On a bike lift, the platform's two rails must be joined to the sliding sleeve beneath them. This part makes that connection.

- Datum: the centre of the sleeve's top, a 40 mm square steel tube, open upward.
- The rails are 25 mm square steel tubes, parallel, with inner faces 85 mm either side of the datum and centrelines 97.5 mm out and 10 mm up.
- The platform's underside is 22.5 mm above the datum and must not be touched.
- When lowered, the part lands on the end of a fixed 35 mm square column inside the sleeve, with the bike's weight.
- Up to 1500 N may rest on one rail alone; no permanent set at 1.5 times this.
- Washed and rained on. 2,000 a year.

The worst case is the whole bike on one rail, 77.5 mm outside the sleeve: 1500 x 77.5 = 116 N·m. A 50 x 20 x 3 mm tube in S355, laid flat, has about 2200 mm³, so the stress is 53 MPa, or 79 MPa at 1.5 times the load. The 3 mm wall also gives the column something solid to land on.

At 20 mm high it stays 2.5 mm below the platform, and its ends meet the middle of the rails' sides with 2.5 mm to spare above and below for the bead. The 50 mm width overhangs the sleeve by 5 mm at front and back, which leaves room for the weld there.

It is sawn 170 mm long to fit between the rails. Welding them on would seal it, so a 5 mm hole in the underside vents it into the sleeve.

The part in CadQuery (millimetres):

```python
"""Cross member. The origin is its middle, 10 mm above the datum; x runs along it, from rail to rail, and z is up."""

import cadquery as cq

SQUARE_TUBE = (25, 25, 1.5, 2.5)  # rails
FLAT_TUBE = (50, 20, 3, 4.5)  # this part, laid flat
SQUARE = SQUARE_TUBE[0]
FLAT_H = FLAT_TUBE[1]
VENT_D = 5
DECK_W = 220
CROSS_L = DECK_W - 2 * SQUARE


def tube(stock, length, plane):
    """A sawn length, centred on the plane."""
    w, h, wall, r = stock
    outside = cq.Sketch().rect(w, h).vertices().fillet(r)
    bore = cq.Sketch().rect(w - 2 * wall, h - 2 * wall).vertices().fillet(r - wall)
    return (
        cq.Workplane(plane)
        .placeSketch(outside)
        .extrude(length / 2, both=True)
        .cut(cq.Workplane(plane).placeSketch(bore).extrude(length / 2, both=True))
    )


# vents into the sleeve
vent = cq.Workplane("XY").circle(VENT_D / 2).extrude(-FLAT_H)

member = tube(FLAT_TUBE, CROSS_L, "YZ").cut(vent)

result = member
```
